Oil-film bearings need a fixed resistance ahead of each pocket. This small part provides it, ten to an actuator and 120 a year.
- It screws into an M8×1 thread, 14 mm deep, at the bottom of a 10.5 mm bore. The bore ends in the 118° cone left by its drill.
- Oil must pass only through the part, not around it.
- Supply is 280 bar; behind eight of the ten, the pocket should stand near 148 bar at 0.9 l/min, and the other two use the same part. The oil is mineral grade 46, finely filtered.
- Fitters change it with a hand tool down the bore, about 68 mm deep, to suit the bearing gap they measure.

About 132 bar has to be lost at 0.9 l/min. A sharp jet of 0.4 mm does that: 0.7 × 0.126 mm² × 174 m/s is 0.92 l/min. The jet is only 1.3 mm long, behind a 3 mm inlet drilled from the head, so the fine drill has little to cut.

Free-cutting brass C360 suits the small drill and is turned complete from bar. It is also softer than a steel seat. The 10 mm head passes the 10.5 mm bore, and its underside has the same 118° cone as the hole's bottom, so it seals there without a washer. A 2 mm relief behind the seat lets the thread pull the head fully down.

The shank is 11 mm long, within the 14 mm of thread. A slot 1.5 mm wide and 2 mm deep takes a long screwdriver.

The part in CadQuery (millimetres):

```python
"""Restrictor. A jet that drops about half the supply pressure, and is changed to suit the gap as measured; its head seats on the cone that the drill leaves."""

from math import radians, tan
import cadquery as cq

RESTRICTOR_HEAD_D = 10
RESTRICTOR_HEAD_H = 4
RESTRICTOR_L = 11
RESTRICTOR_SEAT, RESTRICTOR_RELIEF_D, RESTRICTOR_RELIEF_L = 0.6, 6.6, 2
JET_D, JET_L, JET_BORE, SLOT_W, SLOT_DEPTH = 0.4, 1.2, 3, 1.5, 2

SHANK_R, SHANK_Z = 8 / 2, -RESTRICTOR_SEAT - RESTRICTOR_RELIEF_L  # M8x1
RESTRICTOR_OUTSIDE = [
    (0, -RESTRICTOR_L),
    (SHANK_R - 0.7, -RESTRICTOR_L),
    (SHANK_R, -RESTRICTOR_L + 0.7),
    (SHANK_R, SHANK_Z),
    (RESTRICTOR_RELIEF_D / 2, SHANK_Z),
    (RESTRICTOR_RELIEF_D / 2, -RESTRICTOR_SEAT),
    (SHANK_R, -RESTRICTOR_SEAT),
    (RESTRICTOR_HEAD_D / 2, 0),
    (RESTRICTOR_HEAD_D / 2, RESTRICTOR_HEAD_H - 0.3),
    (RESTRICTOR_HEAD_D / 2 - 0.3, RESTRICTOR_HEAD_H),
    (0, RESTRICTOR_HEAD_H),
]

BORE_END = -RESTRICTOR_L + JET_L + 0.9
RESTRICTOR_BORE = [
    (0, RESTRICTOR_HEAD_H),
    (JET_BORE / 2, RESTRICTOR_HEAD_H),
    (JET_BORE / 2, BORE_END),
    (0, BORE_END - JET_BORE / 2 / tan(radians(118 / 2))),
]


def turned(corners):
    """A round piece, from the corners of half its section as (radius, z)."""
    return cq.Workplane("XZ").polyline(corners).close().revolve(360, (0, 0, 0), (0, 1, 0))


jet = cq.Workplane("XY").circle(JET_D / 2).extrude(RESTRICTOR_L, both=True)
slot = (
    cq.Workplane("XY", origin=(0, 0, RESTRICTOR_HEAD_H - SLOT_DEPTH))
    .rect(SLOT_W, 2 * RESTRICTOR_HEAD_D)
    .extrude(2 * SLOT_DEPTH)
)

result = turned(RESTRICTOR_OUTSIDE).cut(turned(RESTRICTOR_BORE)).cut(jet).cut(slot)
```
